Job: the rotating output of a two-stage planetary actuator. Distances run back from the output face.

- Customer: 80 h7 outside, 40 H7 × 12 recess; on a 63 mm circle a 6 H7 dowel hole and M6 threads at ±22.5, ±45, ±90, ±135, ±157.5 and 180° from it.
- Seal lip on 82 mm, 6 to 13.
- Bearing cones, bore 69.85, at 15 to 28.5 and 49.5 to 63; then an M68 × 1 nut, 8 long.
- Three planets, 37.6 across, 20 thick with washers, at 25.2 mm radius, centred at 39. Pins stepped 10.5, 10, 9.5, 38 long, pressed in from behind, starting at 57.
- Sun bearing 19 × 5, from 21.6; a snap ring behind it, in a groove 19.6 across and 1.1 wide, from 26.6.
- Input ring 62.05 × 19, pressed against a floor at 57; 4 mm dowel at 28.5 mm radius.
- Sealing plug 32 × 7 behind the recess.

Peak: 250 Nm, 3.8 kN a pin, 413 Nm tilt, 4,150 N axial. 400 a year.

Flange, bearing seats and planet cage are one piece of 42CrMo4 bar, so no joint lies between the pins and the customer's face. It is turned, then drilled and milled from three sides. The seal's journal is hardened, and the seats are ground.

Each planet enters sideways through a window 41 wide and 20.2 high. That leaves 0.1 mm of play at each end of the planet with its washers. Three posts remain between the windows, about 11 mm deep radially, and tie the two ends together.

Both ends of each pin are held, because 3.8 kN acts at its middle. The front pin holes are blind.

The cones sit on 69.88 mm seats, 0.03 over their bore. An 82 mm shoulder stops the front one and takes axial push.

At the rear, the bore opens to 62.3 mm so that the input ring finds its dowel before it grips. Behind the nut's thread, the relief leaves a wall of about 2 mm.

CAD program (CadQuery, mm):

```python
"""Output carrier. Its rear end lies on z = 0 and its output face is up, at z = 71."""

import math
import cadquery as cq

PRESS = 0.03  # on a shaft that is pressed in
OUTPUT_UNDER = 0.015
RECESS_OVER = 0.012
EDGE, LEAD = 0.3, 0.6  # a broken edge, a lead-in chamfer
PITCH = {2.5: 0.45, 3: 0.5, 4: 0.7, 5: 0.8, 6: 1, 8: 1, 10: 1}
DRILL_POINT, JIG_DRILL_POINT, RUN_OUT = 140, 118, 0.6  # a blind hole is drilled that much deeper than it is finished
CLIP_SLOT = 1.1
CAP_H, CAP_SUNK = 47, 1
BRAKE_HOUSING_H, CONNECTOR_RING_H, STATOR_HOUSING_H, COVER_H, RING_BODY_H, FRONT_H = 42.5, 30.5, 26, 25, 28, 31
Z_BRAKE_HOUSING = CAP_H - CAP_SUNK
Z_CONNECTOR_RING = Z_BRAKE_HOUSING + BRAKE_HOUSING_H
Z_STATOR_HOUSING = Z_CONNECTOR_RING + CONNECTOR_RING_H
Z_COVER = Z_STATOR_HOUSING + STATOR_HOUSING_H
Z_RING_GEAR = Z_COVER + COVER_H
Z_FRONT = Z_RING_GEAR + RING_BODY_H
Z_FACE = Z_FRONT + FRONT_H + 6
PLANETS = 3
OUT_MODULE = 0.8
OUT_SUN_Z = 18
OUT_PLANET_Z = 45
OUT_WIDTH = 18
OUT_ORBIT = OUT_MODULE * (OUT_SUN_Z + OUT_PLANET_Z) / 2
PLANET_ANGLES = [k * 360 / PLANETS for k in range(PLANETS)]
END_PLAY = 0.1  # at each side of a planet
TAPER_BORE = 69.85
TAPER_T = 13.5
SUN_BEARING = (10, 19, 5, 12.9)  # 6800
OUT_WASHER = (10, 16, 1.5)
OUT_SEAL = (82, 100, 7)
SNAP_RING_GROOVE = 19.6
RING_TEETH_FROM = 15.5
RING_TEETH_TO = 36.5
Z_FRONT_CUP, Z_REAR_CUP = Z_RING_GEAR + RING_TEETH_TO, Z_RING_GEAR + RING_TEETH_FROM
Z_OUT_PLANET = (Z_FRONT_CUP + Z_REAR_CUP - OUT_WIDTH) / 2
NUT_H = 8
NUT_THREAD = 68
Z_CARRIER = Z_REAR_CUP - TAPER_T - NUT_H
CARRIER_H = Z_FACE - Z_CARRIER
OUTPUT_D, OUTPUT_L, RECESS_D, RECESS_DEPTH = 80 - OUTPUT_UNDER, 5.5, 40 + RECESS_OVER, 12  # ISO 9409-1 style: 80 h7, 40 H7
OUTPUT_PCD, OUTPUT_THREAD, OUTPUT_THREAD_DEPTH, OUTPUT_DOWEL_D, OUTPUT_DOWEL_DEPTH = 63, 6, 12, 6, 7
OUTPUT_HOLE_ANGLES = (22.5, 45, 90, 135, 157.5, 180, 202.5, 225, 270, 315, 337.5)
PLUG_D = 32
PLUG_H = 7
PLUG_SUNK = 0.1
PLUG_SEAT = CARRIER_H - RECESS_DEPTH - PLUG_SUNK - PLUG_H
CARRIER_SHOULDER = Z_FRONT_CUP + TAPER_T - Z_CARRIER
RELIEF_D, RELIEF_FROM, RELIEF_W = 66.4, 6.5, 2  # behind the nut's thread
HUB_BORE, HUB_DEPTH, SUN_SHOULDER_D, SUN_CLIP_LAND = 62, 14, 17, 1.2
HUB_MOUTH_D, HUB_SEAT_FROM = 62.3, 7.5  # the input ring slides in this far before it grips
WINDOW_W, WINDOW_R, WINDOW_END = 41, 4.2, 4.2
WASHER_SUNK = 0.5
WINDOW_H = OUT_WIDTH + 2 * (OUT_WASHER[2] - WASHER_SUNK + END_PLAY)
WINDOW_Z = Z_OUT_PLANET + OUT_WIDTH / 2 - Z_CARRIER
SUN_SEAT = WINDOW_Z + WINDOW_H / 2 + SUN_CLIP_LAND + CLIP_SLOT
CONE_SEAT_D = TAPER_BORE + PRESS
OUT_PIN_L = 38
OUT_PIN_REAR_D = 10.5
OUT_PIN_FRONT_D = 9.5
OUT_PIN_STEP_L = 1
RACE_FROM, RACE_TO = WINDOW_Z - WINDOW_H / 2 - HUB_DEPTH, WINDOW_Z + WINDOW_H / 2 - HUB_DEPTH
OUT_PIN_SEATS = [[(d + 2 * EDGE, HUB_DEPTH + mouth), (d, HUB_DEPTH + mouth + OUT_PIN_STEP_L), (d, HUB_DEPTH + end)] for d, mouth, end in ((OUT_PIN_REAR_D, 0, RACE_FROM), (OUT_PIN_FRONT_D, RACE_TO, OUT_PIN_L))]
RING_PIN_D, RING_PIN_L, RING_PIN_R, RING_PIN_ANGLE, RING_PIN_OUT = 4, 16, 28.5, 60, 7.7  # the dowel that keys the input ring, shut in by the floor of its slot
RING_PIN_DEPTH = RING_PIN_L - RING_PIN_OUT
CARRIER_OUTSIDE = [(NUT_THREAD, 0, 0.8), (NUT_THREAD, RELIEF_FROM + RELIEF_W), (CONE_SEAT_D, RELIEF_FROM + RELIEF_W, 0.5), (CONE_SEAT_D, CARRIER_SHOULDER),
                   (OUT_SEAL[0], CARRIER_SHOULDER, EDGE), (OUT_SEAL[0], CARRIER_H - OUTPUT_L, 0.5), (OUTPUT_D, CARRIER_H - OUTPUT_L), (OUTPUT_D, CARRIER_H, 0.9)]
CARRIER_INSIDE = [(HUB_MOUTH_D, 0, LEAD), (HUB_MOUTH_D, HUB_SEAT_FROM - LEAD), (HUB_BORE, HUB_SEAT_FROM), (HUB_BORE, HUB_DEPTH),
                  (SUN_BEARING[1], HUB_DEPTH, LEAD), (SUN_BEARING[1], SUN_SEAT + SUN_BEARING[2]), (SUN_SHOULDER_D, SUN_SEAT + SUN_BEARING[2]),
                  (SUN_SHOULDER_D, PLUG_SEAT, EDGE), (PLUG_D, PLUG_SEAT), (PLUG_D, CARRIER_H - RECESS_DEPTH, EDGE), (RECESS_D, CARRIER_H - RECESS_DEPTH), (RECESS_D, CARRIER_H, LEAD)]


def polar(r, angle):
    return r * math.cos(math.radians(angle)), r * math.sin(math.radians(angle))


def circle(r, angles):
    return [polar(r, a) for a in angles]


def chamfered(rows):
    """The corners (radius, height) of a closed turned outline, with its chamfers cut."""
    points = [cq.Vector(row[0] / 2, row[1]) for row in rows]
    corners = []
    for k, row in enumerate(rows):
        sides = (points[k - 1], points[(k + 1) % len(rows)])
        corners += [points[k] + (side - points[k]).normalized() * row[2] for side in sides] if len(row) > 2 else [points[k]]
    return [(p.x, p.y) for p in corners]


def solid_inside(outside):
    return [(0, outside[0][1]), (0, outside[-1][1])]


def half_section(outside, inside=None):
    """The sketch that a turned piece is revolved from."""
    return cq.Workplane("XZ").polyline(chamfered(outside + (inside or solid_inside(outside))[::-1])).close()


def groove(d0, d1, z, width):
    """The sketch of a groove between two diameters, from z up."""
    return half_section([(max(d0, d1), z), (max(d0, d1), z + width)], [(min(d0, d1), z), (min(d0, d1), z + width)])


def tap_drill(d):
    return round(d - PITCH[d], 2)


def drilled_depth(d, thread):
    return thread + 1.5 * PITCH[d] + 0.1


def pilot_drill(d):
    return round(d - 0.2, 1)


def point_length(d, point=DRILL_POINT):
    return d / 2 / math.tan(math.radians(point / 2))


def hole(d, depth, core=None, core_depth=None, mouth=EDGE, point=DRILL_POINT):
    """A chamfered hole from z = 0 down, which ends in the point of its drill."""
    core, core_depth = core or d, core_depth or depth
    rows = [(core, -core_depth)] + ([(core, -depth), (d, -depth)] if core != d else []) + ([(d, -mouth), (d + 2 * mouth, 0)] if mouth else [(d, 0)])
    return half_section(rows, [(0, -core_depth - point_length(core, point)), (0, 0)]).revolve()


def tapped(d, thread, mouth=0):
    return hole(d, thread, tap_drill(d), drilled_depth(d, thread), mouth)


def reamed(d, depth, mouth=EDGE):
    return hole(d, depth, pilot_drill(d), depth + RUN_OUT, mouth)


def countersink(d, point):
    """A cone from z = 0 down."""
    return half_section([(d, 0)], [(0, -point_length(d, point)), (0, 0)]).revolve()


def from_below(tool, z, point):
    return tool.rotate((0, 0, 0), (1, 0, 0), 180).translate((*point, z))


carrier = (
    half_section(CARRIER_OUTSIDE, CARRIER_INSIDE).revolve()
    .cut(groove(RELIEF_D, NUT_THREAD + 1, RELIEF_FROM, RELIEF_W).revolve())
    .cut(groove(SUN_BEARING[1] - 1, SNAP_RING_GROOVE, SUN_SEAT - CLIP_SLOT, CLIP_SLOT).revolve())
)

window = cq.Sketch().rect(WINDOW_W, WINDOW_H).vertices().fillet(WINDOW_R)
for angle in PLANET_ANGLES:  # a window for each planet
    plane = cq.Plane(origin=(*polar(WINDOW_END, angle), WINDOW_Z), xDir=(*polar(1, angle + 90), 0), normal=(*polar(1, angle), 0))
    carrier = carrier.cut(cq.Workplane(plane).placeSketch(window).extrude(TAPER_BORE / 2))

for rows in OUT_PIN_SEATS:
    seat = half_section(rows).revolve()
    for x, y in circle(OUT_ORBIT, PLANET_ANGLES):
        carrier = carrier.cut(seat.translate((x, y, 0)))

ring_pin = polar(RING_PIN_R, RING_PIN_ANGLE)
carrier = carrier.cut(from_below(reamed(RING_PIN_D, RING_PIN_DEPTH, 0), HUB_DEPTH, ring_pin))
carrier = carrier.cut(from_below(countersink(RING_PIN_D + 2 * EDGE, JIG_DRILL_POINT), HUB_DEPTH, ring_pin))

output_hole = tapped(OUTPUT_THREAD, OUTPUT_THREAD_DEPTH, EDGE)
for x, y in circle(OUTPUT_PCD / 2, OUTPUT_HOLE_ANGLES):
    carrier = carrier.cut(output_hole.translate((x, y, CARRIER_H)))
carrier = carrier.cut(reamed(OUTPUT_DOWEL_D, OUTPUT_DOWEL_DEPTH).translate((OUTPUT_PCD / 2, 0, CARRIER_H)))

result = carrier
```
